- Holds a mirror above an upward-looking camera on a soccer robot. The camera sees the field all round through this part.
- Datum: camera axis and upper face of the ring the part stands on.
- Ring: spigot 73.5 mm across, 8 mm tall. Four nuts on it come within 49 mm of the axis.
- Cap: the same spigot, pointing down, with the mirror under it. Cap and mirror weigh about 0.3 kg.
- The mirror is 72 mm across. Its lowest point must hang 138 mm above the ring; from there to the cap's shoulder is 32 mm.
- No posts or seams in the view.
- 5 g shocks, indoors. Six a year.

Anything opaque beside the mirror would blank part of the field, so the support itself is transparent. Cast acrylic tube is a stock item, clear all the way round, and needs only sawing to length and deburring.

I use 80 mm tube with a 3 mm wall. Its 74 mm bore slips over the 73.5 mm spigots with 0.25 mm all round for glue, and passes the 72 mm mirror. The outside stays 9 mm clear of the ring's nuts.

The length is 138 + 32 = 170 mm, which puts the mirror where the camera needs it. Both ends are square, as they set the mirror's tilt.

The load is slight. At 5 g the cap and mirror push with 15 N, at most 170 mm up: 2.5 N m over 13,500 mm³ is 0.2 MPa. The wall is therefore there for stiffness and a sound glue joint.

The model, in build123d:

```python
"""Clear tube."""

from build123d import *

TUBE_D = 80
TUBE_WALL = 3
TUBE_L = 170


def peg(d, z0, z1, mode=Mode.ADD):
    with Locations((0, 0, (z0 + z1) / 2)):
        Cylinder(d / 2, abs(z1 - z0), mode=mode)


def hole(d, z0, z1):
    peg(d, z0, z1, Mode.SUBTRACT)


bore = TUBE_D - 2 * TUBE_WALL
outside = TUBE_D
length = TUBE_L

with BuildPart() as ring:
    peg(outside, 0, length)
    hole(bore, 0, length)

result = ring.part
```
